A crossed roller bearing carries the output flange of a robot joint, and its inner race has to be clamped against the flange's shoulder.

The race is 30 mm in the bore and 35.5 mm outside. Ahead of it the steel flange has an M30 x 0.5 thread with 1.8 mm of full thread. The flange's end face, which carries the robot's link, lies 3.3 mm ahead of the race. A rubber shaft seal for a 33 mm track surrounds this space; its lip runs 0.7 mm ahead of the race.

The joint's rated tilting moment is 12 N m, and the clamping must hold it. Grease is on one side of the seal, workshop dust on the other. The part is tightened from the front before the seal goes in. 1,000 a year.

One ring can be both nut and seal track. It is 33 mm across, threaded M30 x 0.5, and 2.3 mm thick, which covers all the flange's thread and stays 1 mm behind the link's face.

The tilting moment acts like a pull of about 4 x 12 / 0.030 = 1,600 N. Over half the thread's cylinder, π x 30 x 1.8 / 2 = 85 mm², that is 19 MPa. The thread is lightly loaded, but the wall is only 1.5 mm and a rubber lip rubs on it, so the ring is 42CrMo4 rather than aluminium.

Clamping face, thread and track are turned in one chucking, so the face pulls up square and the track runs true.

Four spanner slots, 2.5 mm wide, are milled 0.5 mm deep into the front face. They start 1.8 mm from the race and leave the lip's track whole. The ring is blackened.

The part in CadQuery (millimetres):

```python
"""Lock ring. Its spanner slots lie outside the seal's track."""

import cadquery as cq

LEAD_IN = 0.3
OUTPUT_BEARING = (30, 41, 5, 35.5)  # crossed rollers: bore, outside, width, inner ring
LOCK_D = 33
LOCK_T = 2.3
SPANNER_SLOTS = 4
SPANNER_W = 2.5
SPANNER_DEPTH = 0.5

ring = (
    cq.Workplane("XY")
    .circle(LOCK_D / 2)
    .extrude(LOCK_T)
    .faces(">Z")
    .chamfer(LEAD_IN)
    .faces(">Z")
    .workplane()
    .hole(OUTPUT_BEARING[0])
)

ring = (
    ring.faces(">Z")
    .workplane(origin=(0, 0, LOCK_T))
    .polarArray(LOCK_D / 2, 0, 360, SPANNER_SLOTS)
    .rect(LOCK_D / 2, SPANNER_W)
    .cutBlind(-SPANNER_DEPTH)
)

result = ring
```
